Steel capillaries of 1.6 mm outside diameter are hard to hold while their end nuts are tightened, and they kink easily. I want a small solid grip that fixes on such a capillary at any point along a straight length, and that fingers or a spanner can hold.

It carries no other load and is fixed to nothing but the capillary. It must slide on over a bare end, stay put under a firm pull by hand, and come off again. Other capillaries run close by, so keep it within 12 mm across and 25 mm long. Any tool must come in along the grip's length, since there is no room at the side.

Solvent may drip on it. Each instrument has two, so 2,000 a year.

A spanner needs flats, so I start from 8 mm hexagon bar in stainless 303. It is sawn to 18 mm, and both ends are faced and chamfered for the fingers. The flats need no machining.

The capillary passes through a 1.7 mm cross hole, square to two flats and 5 mm from one end. That is 0.1 mm over the tube, so it slides on freely.

An M4 thread comes in from the other end along the axis and is full to 10.4 mm deep; its tapping drill goes on into the cross hole. An M4 × 10 set screw with dog point (ISO 4028) then presses straight on the capillary and lies 2.2 mm below the end face, with nothing to catch. The key goes in along the length, as asked. The tapping drill stops about 4.5 mm short of the far face, so that end stays closed.

A flat-point screw would need full thread right down to the capillary, and the drill for that would take away the seat behind it, so that the capillary bridged a gap of 3.3 mm under the screw. At 1 N m an M4 screw presses with about 1,250 N. Even if only the rim of its 2.5 mm point bore, 0.4 mm from each edge of the gap, the tube would be bent to about 620 MPa, and annealed stainless tube yields at some 250 MPa. It would kink, and might not slide out again. The dog is at least 2 mm long, and the capillary lies about 1.85 mm beyond the last full thread, so the dog reaches it. The tapping drill is therefore only 12.5 mm deep at full diameter. Its point ends 13.5 mm deep, about 0.35 mm above the floor of the cross hole, and the capillary lies on a whole seat.

The model is in build123d.

```python
"""Tube clamp. A dog-point set screw along its axis, from the end at z = 18, holds it on its capillary."""

from math import radians, tan
from build123d import *

M2, M2_5, M3, M4, M6, M8, M10 = 2, 2.5, 3, 4, 6, 8, 10
UNF10 = 4.83  # 10-32 UNF, the port for 1/16 inch tube
PITCH = {M2: 0.4, M2_5: 0.45, M3: 0.5, M4: 0.7, UNF10: 0.794, M6: 1, M8: 1.25, M10: 1}
CORE = {M2: 1.6, M2_5: 2.05, M3: 2.5, M4: 3.3, UNF10: 4.05, M6: 5, M8: 6.8, M10: 9}
CAPILLARY = 1.6
CLAMP_AF = 8
CLAMP_L = 18
CLAMP_HOLE = 5
CLAMP_THREAD = 10.4  # so the drill's point ends above the floor of the cross hole, and the capillary keeps its seat
AXES = {"x": (1, 0, 0), "y": (0, 1, 0), "z": (0, 0, 1)}


def across(axis, level):
    """The sketch plane square to an axis: it is drawn in (y, z), (x, z) or (x, y)."""
    return {"x": Plane.YZ.offset(level), "y": Plane.XZ.offset(-level), "z": Plane.XY.offset(level)}[axis]


def about(size, middle=0):
    return middle - size / 2, middle + size / 2


def pull(sketch, axis, span, mode=Mode.ADD, taper=0):
    way = Vector(AXES[axis]) * (1 if span[1] > span[0] else -1)
    extrude(sketch.sketch, amount=abs(span[1] - span[0]), dir=way, mode=mode, taper=taper)


def holes(axis, span, d, points=((0, 0),), mode=Mode.SUBTRACT):
    with BuildSketch(across(axis, span[0])) as sketch:
        with Locations(*points):
            Circle(d / 2)
    pull(sketch, axis, span, mode)


def hexagon(span, af, mode=Mode.ADD):
    with BuildSketch(across("z", span[0])) as sketch:
        RegularPolygon(af / 2, 6, major_radius=False)
    pull(sketch, "z", span, mode)


def turned(profile, mode=Mode.ADD, at=Plane.XY):
    """A profile of (diameter, z), revolved about the z of at."""
    with BuildSketch(Plane(at.origin, at.x_dir, -at.y_dir)) as sketch:
        Polygon(*[(d / 2, z) for d, z, *_ in profile], align=None)
    revolve(sketch.sketch, Axis(at.origin, at.z_dir), mode=mode)


def point_of(d):
    """The length of a twist drill's point."""
    return d / 2 / tan(radians(59))


def blind(mouth, steps):
    """A blind hole into the plane mouth, in steps of (diameter, depth); it ends in the drill's point."""
    profile, top = [(0, 0)], 0
    for d, depth in steps:
        profile, top = profile + [(d, -top), (d, -depth)], depth
    turned(profile + [(0, -top - point_of(steps[-1][0]))], Mode.SUBTRACT, mouth)


def mouths(axis, level, out, points):
    return [Plane(across(axis, level).from_local_coords(point), z_dir=Vector(AXES[axis]) * out) for point in points]


def tapped(axis, level, out, d, depth, points):
    """Blind tapped holes in the face at level, which looks along out (1 or -1)."""
    for mouth in mouths(axis, level, out, points):
        blind(mouth, [(d, depth), (CORE[d], depth + 3 * PITCH[d])])


def crown(level, d, slope):
    """Turns the corners off a hexagon, from the diameter d on its face at level; slope is in degrees, and negative on an underside."""
    turned([(d, level), (2 * d, level), (2 * d, level - d / 2 * tan(radians(slope)))], Mode.SUBTRACT)


with BuildPart() as part:
    hexagon((0, CLAMP_L), CLAMP_AF)
    crown(CLAMP_L, CLAMP_AF - 0.5, 30)
    crown(0, CLAMP_AF - 0.5, -30)
    tapped("z", CLAMP_L, 1, M4, CLAMP_THREAD, [(0, 0)])
    holes("y", about(CLAMP_AF), CAPILLARY + 0.1, [(0, CLAMP_HOLE)])

result = part.part
```
